A cross frame is needed 252 mm behind the firewall of a survey drone, to carry wing load into the cabin. Heights are from the thrust line. The shell around it is 207.6 mm wide inside, with its belly at −115 mm. Two lengthwise side plates, 3 mm thick with inner faces 66 mm off centre, cross the frame, each with a 3.2 mm slot for it from the lower edge up to −92 mm, and the floor's underside rests on it at −75 mm. An 8 × 10 mm longeron runs along the belly's middle. Outboard, a 3 mm wing board lies inside each shell wall, down to −44 mm. Each board brings at most 122 N upward at 4 g. Power and signal leads, up to 6 mm thick, must pass on both sides between side plate and shell. The frame goes in from below, after the side plates and floor are joined. Petrol may leak here. 120 are needed a year.

Coming in from below decides the shape: a U, open at the top, that slides up round the finished box. It is laser-cut from 3 mm birch plywood and varnished against petrol.

Slots 3.2 mm wide reach down to −92 mm and cross-lap with the side plates, so the frame finds its own place. The top of its base meets the floor at −75 mm, and a notch at the bottom takes the longeron.

Each arm has two cable ways of 18 × 40 mm, rounded at 6 mm. They leave 6.9 mm of wood on the inside and 6.7 mm beside the wing board. The load comes in at the arm's outer edge, 28.15 mm from the middle of the inner strip, and the strips' middles are 24.8 mm apart. Even if all 122 N ran down through these strips, the outer one would carry 122 × 28.15 / 24.8 = 138 N, and that would be 138 / (6.7 × 3) = 7 MPa, which is low for plywood. The outer edge steps in by the board's thickness above −44 mm, so that board and frame are glued along the arm. Two openings of 42 × 17 mm lighten the base.

The part in CadQuery (millimetres):

```python
"""Front frame, drawn lying flat: x across, y up from the thrust line, z forward from the middle of its thickness."""

import math
import cadquery as cq

PLY = 3
BOND = 0.1  # glue line
WALL = 1.2
CABIN = 105  # half width
STERN = 1355
LINES = [
    (0, 78, -68, 64, 38, 34),
    (100, CABIN, -98, 79, 36, 37),
    (200, CABIN, -115, 88, 28, 39),
    (300, CABIN, -117, 91, 19, 40),
    (440, CABIN, -117, 86, 25, 40),
    (610, CABIN, -115, 65, 38, 43),
    (900, 64, -111, 3, 38, 36),
    (1215, 30, -106, -59, 14, 15),
    (STERN, 21, -103, -66, 10, 12),
]
FAIR = 90  # the corners of the lines plan are faired over this length each way
FULLNESS, DRAFT = 0.75, 2.5
SIDE_X = 66  # inner face of a side plate
WING_FRAMES = (252, 478)
LAP_Z = -92  # where frames and side plates cross
KEEL_WIDE, KEEL_DEEP = 8, 10  # spruce longerons, which both shells lap onto along their seams
FLOOR_Z = -72
SEAT_LOW = -44
CHANNEL_X, CHANNEL_Z, CHANNEL_WIDE, CHANNEL_HIGH = 85, (-28, 22), 18, 40  # cable ways beside the side plates


def tan(degrees):
    return math.tan(math.radians(degrees))


def steps(a, b, count):
    return [a + (b - a) * k / count for k in range(count + 1)]


def solve(f, target, a=0.0, b=1.0):
    """Where the steadily rising or falling f reaches target."""
    rising = f(b) > f(a)
    for _ in range(36):
        middle = (a + b) / 2
        a, b = (middle, b) if (f(middle) < target) == rising else (a, middle)
    return a


def window(x0, x1, y0, y1, radius=0):
    """A cutter for a rectangular opening, by its edges."""
    block = cq.Workplane("XY").box(abs(x1 - x0), abs(y1 - y0), 2 * PLY)
    if radius:
        block = block.edges("|Z").fillet(radius)
    return block.translate(((x0 + x1) / 2, (y0 + y1) / 2, 0))


def lines(y, inset=0.0):
    """Half width, keel, crown, and the bottom and top of the flat side at station y, `inset` inside the skin."""

    def plan(at):
        k = min(max(sum(row[0] < at for row in LINES) - 1, 0), len(LINES) - 2)
        a, b = LINES[k], LINES[k + 1]
        return [u + (v - u) * (at - a[0]) / (b[0] - a[0]) for u, v in zip(a[1:], b[1:])]

    spots = steps(-1, 1, 36)
    weights = [1 + math.cos(math.pi * s) for s in spots]
    w, keel, crown, shoulder, bilge = (
        sum(v * k for v, k in zip(column, weights)) / sum(weights)
        for column in zip(*(plan(y + FAIR * s) for s in spots))
    )
    return w - inset, keel + inset, crown - inset, keel + bilge, crown - shoulder


def quarter(section, top):
    """Control points (x, z) of the shoulder or bilge, from the centre seam to the flat side."""
    w, keel, crown, low, high = section
    seam, side, fall = (crown, high, -w * tan(DRAFT)) if top else (keel, low, w * tan(DRAFT))
    return [(0, seam), (FULLNESS * w, seam + FULLNESS * fall), (w, side + FULLNESS * (seam + fall - side)), (w, side)]


def bezier(controls, t, k):
    return sum(c[k] * f for c, f in zip(controls, ((1 - t) ** 3, 3 * t * (1 - t) ** 2, 3 * t * t * (1 - t), t**3)))


def skin_z(x, y, inset, top=True):
    controls = quarter(lines(y, inset), top)
    return bezier(controls, solve(lambda t: bezier(controls, t, 0), abs(x)), 1)


def frame_outline(y, thick):
    """What fits inside the shells from station y over this thickness."""
    a, b = lines(y, WALL + BOND), lines(y + thick, WALL + BOND)
    section = [pick(u, v) for pick, u, v in zip((min, max, min, max, min), a, b)]
    bilge, shoulder = quarter(section, False), quarter(section, True)
    w, _, _, low, high = section
    return (
        cq.Workplane("XY")
        .bezier(bilge)
        .lineTo(w, high)
        .bezier(shoulder[::-1])
        .bezier([(-x, z) for x, z in shoulder])
        .lineTo(-w, low)
        .bezier([(-x, z) for x, z in bilge[::-1]])
        .close()
    )


def keel_z(y, deep=0.0):
    """The lower longeron's outer face, or so much deeper inside."""
    return skin_z(KEEL_WIDE / 2, y, WALL + BOND, False) + deep


def keel_notch(y):
    """Where the lower longeron crosses the frame at station y."""
    floor = max(keel_z(at, KEEL_DEEP + 0.05) for at in (y, y + PLY))
    return window(-KEEL_WIDE / 2 - BOND, KEEL_WIDE / 2 + BOND, floor, -130)


y = WING_FRAMES[0]

frame = (
    frame_outline(y, PLY)
    .extrude(PLY / 2, both=True)
    .cut(window(-SIDE_X - PLY - BOND, SIDE_X + PLY + BOND, FLOOR_Z - PLY, 120))
    .cut(keel_notch(y))
)
for side in (1, -1):
    frame = (
        frame.cut(window(side * (SIDE_X - BOND), side * (SIDE_X + PLY + BOND), LAP_Z, 0))
        .cut(window(side * (CABIN - WALL - BOND - PLY), side * (CABIN + 5), SEAT_LOW - BOND, 120))
        .cut(window(side * 10, side * 52, FLOOR_Z - 12, FLOOR_Z - 29, 8))
    )
    for z in CHANNEL_Z:
        channel = cq.Workplane("XY").box(CHANNEL_WIDE, CHANNEL_HIGH, 2 * PLY).edges("|Z").fillet(6)
        frame = frame.cut(channel.translate((side * CHANNEL_X, z, 0)))

result = frame
```
